The front of an indoor switch box, 704 x 398 mm outside, needs a door that keeps out dust and splashing water; 500 a year. Shut, its inner face stands 5.4 mm in front of the box's rim on a foam gasket, which pushes back with about 205 N. It turns through 100 degrees on an upright axis 10.5 mm inside the box's left face and 16 mm behind the rim.

From the box's centre, a recessed handle sits 267 mm to the right. Its cup, 47 x 143 mm, passes through the door, and four 4.2 mm screws reach it from behind at ±40 across and ±82 up. Two hinge arms, 166 mm above and below centre, run along the inner face as ribs for the first 300 mm from the axis. One latch pulls at mid-height, 292 mm right of centre.

Held only at two hinges and one latch, a flat sheet would bow between them under the gasket's 205 N. Skirts along its edges stiffen it and shed water past the gasket. I use 1.5 mm DC01 steel, laser cut, folded and powder coated.

The face is 712 x 406. The skirts are 25 mm deep at top, bottom and right. They lap the box's rim by 18 mm and leave 2.5 mm all along, so the door closes without rubbing. Reliefs at the two right-hand corners let the short skirt fold between the long ones.

The left edge has no skirt. That edge swings back past the end wall as the door opens, and a skirt of the same depth would run into the wall. The plain edge clears it by about 8 mm at 100 degrees.

The handle opening is 48 x 144, half a millimetre clear of the cup on each side, with four 4.5 mm screw holes round it.

The part in FreeCAD (millimetres):

```python
"""Door."""

import FreeCAD as App
import Part
from FreeCAD import Vector

DOOR_L, DOOR_H, SHEET = 712, 406, 1.5
SKIRT = 25
SKIN = 2.5
M4_HOLE = 4.5
PM = (-1, 1)
HANDLE_X = 267
POCKET_W = 42
POCKET_H = 138
CUP_HOLE = (POCKET_W + 2 * SKIN + 1, POCKET_H + 2 * SKIN + 1)
HANDLE_SCREWS = [(40 * i, 82 * j) for i in PM for j in PM]


def span(size, middle=0):
    return middle - size / 2, middle + size / 2


def pad(x, y, z, r=0):
    """A box between the given limits; r rounds its upright edges."""
    box = Part.makeBox(x[1] - x[0], y[1] - y[0], z[1] - z[0], Vector(x[0], y[0], z[0]))
    if r:
        box = box.makeFillet(r, [e for e in box.Edges if e.BoundBox.ZLength > 1])
    return box


def folded(across, length):
    """A sheet channel along x, open below, with an inside bend radius of one thickness."""
    shells = []
    for inset, r in ((0, 2 * SHEET), (SHEET, SHEET)):
        box = pad(span(length), span(across - 2 * inset), (edge, SHEET - inset))
        bends = [e for e in box.Edges
                 if e.BoundBox.XLength > 1 and abs(e.CenterOfMass.y) > 1
                 and e.CenterOfMass.z > edge / 2]
        shells.append(box.makeFillet(r, bends))
    outer, inner = shells
    return outer.cut(inner)


edge = SHEET - SKIRT
skirt, relief = DOOR_H - 10, DOOR_L / 2 - 4

door = folded(DOOR_H, DOOR_L)
door = door.cut(pad((relief, DOOR_L), span(skirt + 2 * SHEET), (0, SHEET)))  # corner reliefs

# The skirt at the +x end
end = folded(DOOR_L, skirt).rotated(Vector(0, 0, 0), Vector(0, 0, 1), 90)
end = end.common(pad((relief, DOOR_L), span(DOOR_H), (edge - 1, SHEET + 1)))
door = door.fuse(end).removeSplitter()

door = door.cut(pad(span(CUP_HOLE[0], HANDLE_X), span(CUP_HOLE[1]), (0, SHEET), r=3))
for u, v in HANDLE_SCREWS:
    door = door.cut(Part.makeCylinder(M4_HOLE / 2, SHEET + 2, Vector(HANDLE_X + u, v, -1)))

result = door.removeSplitter()
Part.show(result)
```
